We need a shaft for a direct-drive propeller motor, 600 a year. Heights are from the motor's mounting face.

It runs in two bearings of 4 mm bore, at 1 to 5 and 13.5 to 17.5. The rotor bell is pressed on at 17.5 to 23, with a bore of 3.97. Above it sits a propeller hub with a 4.1 bore, up to 27.6. The hub is screwed to the bell, so the shaft carries no drive torque. The removable propeller has a 4.04 bore from 28.2 to 34.6, and the shaft must centre it.

Below the lower bearing, an M2.5 x 5 screw with a 0.5 washer keeps the rotor on against 21 N of thrust. A rubber ring under the bearing needs 0.8 between bearing and washer. The motor is open to outdoor air.

Everything on this shaft has a nominal 4 mm bore, so it is one plain diameter from end to end, turned and ground. Stainless 420 resists outdoor damp and takes a ground finish.

It runs from 0.2 to 34, which makes it 33.8 long. The lower end leaves the rubber ring its 0.8 under the bearing. The upper end guides the propeller over more than 5 mm and stays 0.6 short of the end of its bore. The 0.03 interference in the bell holds without a key, since no drive torque passes here.

The lower end has an M2.5 thread, 5.5 deep, for the 4.5 mm of screw that enters. That leaves a 0.75 wall round the thread, and 21 N on its 7.7 mm² is under 3 MPa. A 0.5 chamfer on top leads the propeller on. The lower edge has only 0.2, so the washer keeps a seat.

CAD program (build123d, mm):

```python
"""Motor shaft."""

from build123d import *

PITCH = {2: 0.4, 2.5: 0.45, 3: 0.5}
SHAFT_D = 4
SHAFT_FROM = 0.2
SHAFT_TO = 34
SHAFT_THREAD = 5.5


def outline(points, radius=0, plane=Plane.XY):
    with BuildSketch(plane) as sketch:
        with BuildLine():
            Polyline(*points, close=True)
        make_face()
        if radius:
            fillet(sketch.vertices(), radius)
    return sketch.sketch


def section(profile):
    """Half the section of a round piece, from (radius, height) points."""
    return outline(profile, plane=Plane.XZ)


def discs(points, d, plane=Plane.XY):
    with BuildSketch(plane) as sketch:
        with Locations(*points):
            Circle(d / 2)
    return sketch.sketch


def cut(sketch, depth, plane=Plane.XY):
    extrude(sketch, amount=depth, dir=plane.z_dir, mode=Mode.SUBTRACT)


def holes(plane, d, depth, points=((0, 0),)):
    """Holes that go into the face on that plane."""
    cut(discs(points, d, plane), -depth, plane)


def tapped(plane, d, depth, points=((0, 0),)):
    """Blind tapped holes, drilled three pitches deeper than their thread."""
    holes(plane, d, depth, points)
    holes(plane, d - PITCH[d], depth + 3 * PITCH[d], points)


def underside(z):
    """The plane of a face that looks down, with x as on top."""
    return Plane(origin=(0, 0, z), x_dir=(1, 0, 0), z_dir=(0, 0, -1))


r = SHAFT_D / 2
with BuildPart() as shaft:
    revolve(section([(0, SHAFT_FROM), (r - 0.2, SHAFT_FROM), (r, SHAFT_FROM + 0.2), (r, SHAFT_TO - 0.5), (r - 0.5, SHAFT_TO), (0, SHAFT_TO)]), Axis.Z)
    tapped(underside(SHAFT_FROM), 2.5, SHAFT_THREAD)

result = shaft.part
```
